To be rinsed, the dispenser's nozzle comes down onto a soft seat, and wash liquid is drawn up through it. This part carries the seat above the deck and brings the liquid through.

Heights from the deck's underside:
- Deck: aluminium, 8 mm thick, with a 5 mm H7 hole.
- Seat: a silicone socket, 6 mm outside, with a 2.4 mm bore 3 mm deep. Its foot must stand at 32 mm.
- Check valve from below: M3 thread 3 mm long, sealing on a flat face.

The nozzle can press down with the lift's whole weight, 10 N. Water, 70% ethanol and dilute bleach pass through, and some will stand inside overnight. The seat is replaced now and then by pulling it off. Two per instrument, so 600 a year.

Standing bleach rules out plated aluminium and the free-cutting stainless grades, so the stem is turned from 316.

It presses into the deck from below: the seat is 5.025 mm in the 5 mm hole, over 7.8 of the deck's 8 mm, and a 7 mm collar stops it at the right height. The upper edge of the 5.025 mm length goes in first. Left sharp, it would stand up to 0.0125 mm outside the hole's edge all round and shave the aluminium on its way in, so it has a 0.2 mm lead-in chamfer, which narrows it to 4.625 mm. The collar also gives the check valve's seal a flat face. Above the deck the stem is 4.5 mm thick for 24 mm, which puts its shoulder at 32 mm, where the silicone seat rests.

The seat is held by a barb with a 2.6 mm neck and a 3 mm crest. In a 2.4 mm bore that stretches the silicone by a quarter, so it seals without glue and can still be pulled off. A domed nose leads it on.

The passage is 1.6 mm and leaves 0.5 mm of wall at the neck. It is drilled from both ends, and the lower end is tapped M3, 4 mm deep, for the valve.

The model, in CadQuery:

```python
"""Wash stem, upright. z = 0 is the collar's lower face, 1 mm below the deck's underside."""

import cadquery as cq

PITCH = {1.6: 0.35, 2: 0.4, 2.5: 0.45, 3: 0.5, 4: 0.7, 5: 0.8, 10: 1}
CORE = {1.6: 1.25, 2: 1.6, 2.5: 2.05, 3: 2.5, 4: 3.3, 5: 4.2, 10: 9}
TIGHT = {3: 0.02, 5: 0.025}  # press fits of turned pins in H7 seats


def length_of(steps):
    return sum(length for _, length in steps)


SLAB = 8
BARB = [(2.6, 1.3), (3, 1.7)]  # neck and crest under a socket
BARB_NOSE = (1.4, 2.2)
WASH_STEM = [(7, 1), (5 + TIGHT[5], SLAB), (4.5, 24), *BARB]
STEM_BORE = 1.6
TURN_CHAMFER = 0.3
LEAD_IN = 0.2  # on the press seat's upper edge, which enters the deck first


def bore(d, depth):
    return cq.Workplane("XY").circle(d / 2).extrude(depth)


def tapped(d, depth):
    return bore(d, depth).union(bore(CORE[d], depth + 3 * PITCH[d]))


def domed(steps, nose, edge=TURN_CHAMFER):
    (d, last), (long, flat), length = steps[-1], nose, length_of(steps)
    pin = (
        rod(*steps[:-1], (d, last - long))
        .tangentArcPoint((flat / 2, length), relative=False)
        .lineTo(0, length)
        .close()
        .revolve(360, (0, 0, 0), (0, 1, 0))
    )
    return pin.faces("<Z").edges().chamfer(edge)


def rod(*steps):
    """The outline of a round part from z = 0 upward, by (diameter, length)."""
    outline = cq.Workplane("XZ").moveTo(0, 0)
    level = 0
    for d, length in steps:
        outline = outline.lineTo(d / 2, level).lineTo(d / 2, level + length)
        level += length
    return outline


stem = (
    domed(WASH_STEM, BARB_NOSE)
    .faces(cq.selectors.NearestToPointSelector((0, 0, WASH_STEM[0][1] + SLAB / 2)))  # the press seat
    .edges(">Z")
    .chamfer(LEAD_IN)
    .cut(bore(STEM_BORE, length_of(WASH_STEM)))
    .cut(tapped(3, 4))
)

result = stem
```
